Two of these hold the plunger of a die casting machine to the coupling on its hydraulic rod. The plunger is a wear part and is changed with the coupling in place, so the two pieces must come off sideways.

Measured from the coupling's flat front face, on the axis:
- The plunger rod butts on this face with a collar 60 mm across and 14 mm long. Beyond it the rod is 50 mm thick.
- Round the collar, the face is that of a 19 mm plate with clearance holes at 38 mm across and 22 mm up or down from the axis, four in all. Behind them are M10 threads, 24 mm deep.
- At full stroke an oil nozzle stands 45 mm in front of the face.
- Pushing goes straight through the collar. If the tip sticks, the cylinder pulls back with up to 87 kN, shared by both pieces.

Build rate: 120 pieces a year.

Only the pull loads this part, through the back of the collar. A ring of C45 is turned, counterbored, and split by wire, so one ring gives a matching pair with a 1 mm gap.

The recess is 14 mm deep, as long as the collar, and 62 mm across. The neck behind it is 51 mm. The play round the rod lets the plunger settle to its sleeve's line before the screws are tightened. The lip that holds the collar is 22 mm thick and bears on a ring between 51 and 60 mm: 87 kN / 785 mm² = 111 MPa.

Each half has two M10 screws, 22 kN apiece, or 375 MPa on 58 mm² before prying, which class 12.9 takes. Their heads sink 16 mm deep. The outside is 114 mm across and tapers to 92 mm at the front. At 36 mm long, the part stays 9 mm clear of the nozzle.

CAD program (CadQuery, mm):

```python
"""Coupling half."""

import cadquery as cq

CLEAR = {4: 4.5, 5: 5.5, 6: 6.6, 8: 9, 10: 11, 12: 13.5, 16: 17.5, 20: 22, 24: 26}  # ISO 273
CAP_HEAD = {4: (7, 3), 5: (8.5, 4), 6: (10, 5), 8: (13, 6), 10: (16, 8), 12: (18, 10), 16: (24, 14), 20: (30, 17), 24: (36, 19)}  # head, key
COUPLING_SCREWS = [(-38, 22), (38, 22)]
PLUNGER_D = 50
PLUNGER_COLLAR = (60, 14)

OTHER_HALF = cq.Workplane("XY").box(120, 60.5, 36, centered=(True, False, False)).translate((0, -60, 0))


def make_coupling_half():
    """Two of them hold the plunger rod's collar."""
    recess, deep, neck = PLUNGER_COLLAR[0] / 2 + 1, PLUNGER_COLLAR[1], PLUNGER_D / 2 + 0.5
    return (
        cq.Workplane("XZ")
        .polyline([(recess, 0), (57, 0), (57, 22), (46, 36), (neck, 36), (neck, deep), (recess, deep)])
        .close()
        .revolve(360, (0, 0), (0, 1))
        .cut(OTHER_HALF)
        .faces(">Z")
        .workplane(origin=(0, 0, 0))
        .pushPoints(COUPLING_SCREWS)
        .cboreHole(CLEAR[10], CAP_HEAD[10][0] + 2, 16)
    )


result = make_coupling_half()
```
